Base of a small swivel handling unit, used indoors. Datum: swivel axis at (0, 0), machine face at the back. Items marked * repeat at (−y, −x).

1. Machine*: M5 screws at (19.5, 56.5) and (19.5, 76.5); 9 mm sleeves enter 2 mm.
2. Swivel housing, in front: 22 mm spigot, 6 mm long; M3 at radius 14.5, at −45, 75 and 195 degrees. Its 12.5 mm clamp washer is fitted from behind.
3. Drive shaft at (−20, 20): two 16 x 5 mm bearings, 3 mm apart, the rear one 2 mm proud behind.
4. Cams*, sliding on the front: M3 at radius/angle 74/93, 74/106 and 46/72.5; 4 mm pin at 32/66, 6 mm deep; 10 mm stud at (27, 65.5), 6 mm deep.
5. Motor*, behind: M4 at x = −48.5 and 8.5, y = 20 and 48.5.
6. Cover*: M3 into the side x = 37, at y = 28 and 58, 6 mm from the back.
7. Arm load 30 N. 300 a year.

The shaft bearings settle the thickness. Two 5 mm bearings and the 3 mm gap make 13 mm; less the 2 mm that stand proud, the seat is 11 mm deep. A 1 mm lip in front of it stops the bearings, so the plate is 12 mm thick.

It is milled from both sides in aluminium 6061 and anodised, which needs no die at 300 a year. The swivel spigot's seat is cut from the front, with a 15 mm hole behind it that lets the clamp washer through.

Each M5 head sinks into a 10 x 5.7 mm counterbore. With the 2 mm sleeve seat opposite, 4.3 mm of metal stays under the head. The outer edge is an arc of 83 mm about the swivel, 9 mm beyond the outermost cam screws. Two straight sides at 37 mm carry the cover. The two motor patterns share one hole, so seven M4 threads serve both positions of the motor.

The part in CadQuery (millimetres):

```python
"""Back plate."""

from math import copysign, cos, radians, sin
import cadquery as cq

DRIVE_AT = (-20, 20)
CLEAR = {1.6: 1.8, 2: 2.4, 3: 3.4, 4: 4.5, 5: 5.5}
PITCH = {1.6: 0.35, 2: 0.4, 3: 0.5, 4: 0.7, 5: 0.8, 6: 1}
RUN_OUT = 3  # pitches of core hole under a blind thread
LEAD_IN = 0.3
BEARING_PRESS = 0.01  # N7 seats in aluminium
PLATE_T, PLATE_R, PLATE_FLAT, PLATE_CORNER = 12, 83, 37, 15
BELLY = 15.3  # the lower edge crosses the diagonal at x = -y = BELLY
BELLY_END = 15
MOUNT_AT = [(19.5, 56.5), (19.5, 76.5)]  # M5 machine mounting
MOUNT_SINK_D, MOUNT_SINK_DEPTH = 10, 5.7
SLEEVE_D = 9
SLEEVE_DEPTH = 2
CLAMP_ROOM_D = 15
COVER_SCREW_Y, COVER_SCREW_Z, COVER_THREAD = (28, 58), 6, 7
RING_SPIGOT_D = 22
RING_SPIGOT_H = 6
RING_SCREW_R, RING_SCREW_ANGLES = 14.5, (-45, 75, 195)
SHAFT_BEARING = (8, 16, 5, 10.6)  # 688
PILOT = 2  # the rear bearing stands out of the plate and centres the motor flange
SHAFT_LIP_D = 14
SHAFT_SPACER_L = 3
SHAFT_SEAT = 2 * SHAFT_BEARING[2] + SHAFT_SPACER_L - PILOT  # both bearings go in from behind, against a lip
GUIDE_PIN = (32, 66)
GUIDE_PIN_D = 4
GUIDE_PIN_DEPTH = 6
CAM_SCREWS = [(74, 93), (74, 106), (46, 72.5)]  # radius, angle
ADJUST_Y = 65.5
ANCHOR_AT = (27, ADJUST_Y)
ANCHOR_D = 10
ANCHOR_DEPTH = 6
WING_SCREW_R = 28.5
WING_SCREWS = [(x, y) for x in (-WING_SCREW_R, WING_SCREW_R) for y in (0, WING_SCREW_R)]


def polar(radius, angle):
    return (radius * cos(radians(angle)), radius * sin(radians(angle)))


def twin(point):
    """The same place on the other half of the head, which is symmetric about its diagonal."""
    return (-point[1], -point[0])


def both(points):
    return [*points, *map(twin, points)]


CAM_SCREW_AT = both([polar(r, a) for r, a in CAM_SCREWS])
GUIDE_PIN_AT = both([polar(*GUIDE_PIN)])
RING_SCREW_AT = [polar(RING_SCREW_R, a) for a in RING_SCREW_ANGLES]
MOTOR_SCREW_AT = sorted(set(both([(DRIVE_AT[0] + x, DRIVE_AT[1] + y) for x, y in WING_SCREWS])))  # the panel can face up or sideways


def seats(points, z, d, depth):
    """Cutters for seats with a lead-in chamfer at height z; a negative depth goes down."""
    r, lead_in = d / 2, copysign(LEAD_IN, depth)
    cutter = (
        cq.Workplane("XZ")
        .polyline([(0, z), (r + LEAD_IN, z), (r, z + lead_in), (r, z + depth), (0, z + depth)])
        .close()
        .revolve(360, (0, 0), (0, 1))
        .val()
    )
    return cq.Workplane("XY").pushPoints(points).eachpoint(lambda loc: cutter.moved(loc))


corner = [(0, PLATE_R), (PLATE_FLAT - PLATE_CORNER, PLATE_R), (PLATE_FLAT, PLATE_R - PLATE_CORNER), (PLATE_FLAT, BELLY_END)]
plate = (
    cq.Workplane("XY")
    .polyline(corner)
    .threePointArc((BELLY, -BELLY), twin(corner[-1]))
    .polyline([twin(p) for p in corner[-2::-1]], includeCurrent=True)
    .threePointArc(polar(PLATE_R, 135), corner[0])
    .close()
    .extrude(PLATE_T)
)

top = cq.Workplane("XY", origin=(0, 0, PLATE_T))

# Swivel seat
plate = plate.cut(seats([(0, 0)], PLATE_T, RING_SPIGOT_D, -(RING_SPIGOT_H + 0.5)))
plate = plate.copyWorkplane(top).pushPoints([(0, 0)]).hole(CLAMP_ROOM_D)

# Seat of the two shaft bearings
plate = plate.cut(seats([DRIVE_AT], 0, SHAFT_BEARING[1] - BEARING_PRESS, SHAFT_SEAT))
plate = plate.copyWorkplane(top).pushPoints([DRIVE_AT]).hole(SHAFT_LIP_D)

# Machine mounting
plate = (
    plate.copyWorkplane(top)
    .pushPoints(both(MOUNT_AT))
    .cboreHole(CLEAR[5], MOUNT_SINK_D, MOUNT_SINK_DEPTH)
    .cut(seats(both(MOUNT_AT), 0, SLEEVE_D, SLEEVE_DEPTH))
)

# Cam plates, guide ring, motor flange
plate = plate.cut(seats(both([ANCHOR_AT]), PLATE_T, ANCHOR_D, -ANCHOR_DEPTH))
plate = plate.copyWorkplane(top).pushPoints(CAM_SCREW_AT + RING_SCREW_AT).hole(3)
plate = plate.copyWorkplane(top).pushPoints(MOTOR_SCREW_AT).hole(4)
plate = plate.cut(seats(GUIDE_PIN_AT, PLATE_T, GUIDE_PIN_D, -(GUIDE_PIN_DEPTH + 1)))

# Cover screws in the two flats
cover_thread = (3 - PITCH[3], 3, COVER_THREAD, COVER_THREAD + RUN_OUT * PITCH[3])
plate = (
    plate.copyWorkplane(cq.Workplane("YZ", origin=(PLATE_FLAT, 0, 0)))
    .pushPoints([(y, COVER_SCREW_Z) for y in COVER_SCREW_Y])
    .cboreHole(*cover_thread)
)
plate = (
    plate.copyWorkplane(cq.Workplane("XZ", origin=(0, -PLATE_FLAT, 0)))
    .pushPoints([(-y, COVER_SCREW_Z) for y in COVER_SCREW_Y])
    .cboreHole(*cover_thread)
)

result = plate
```
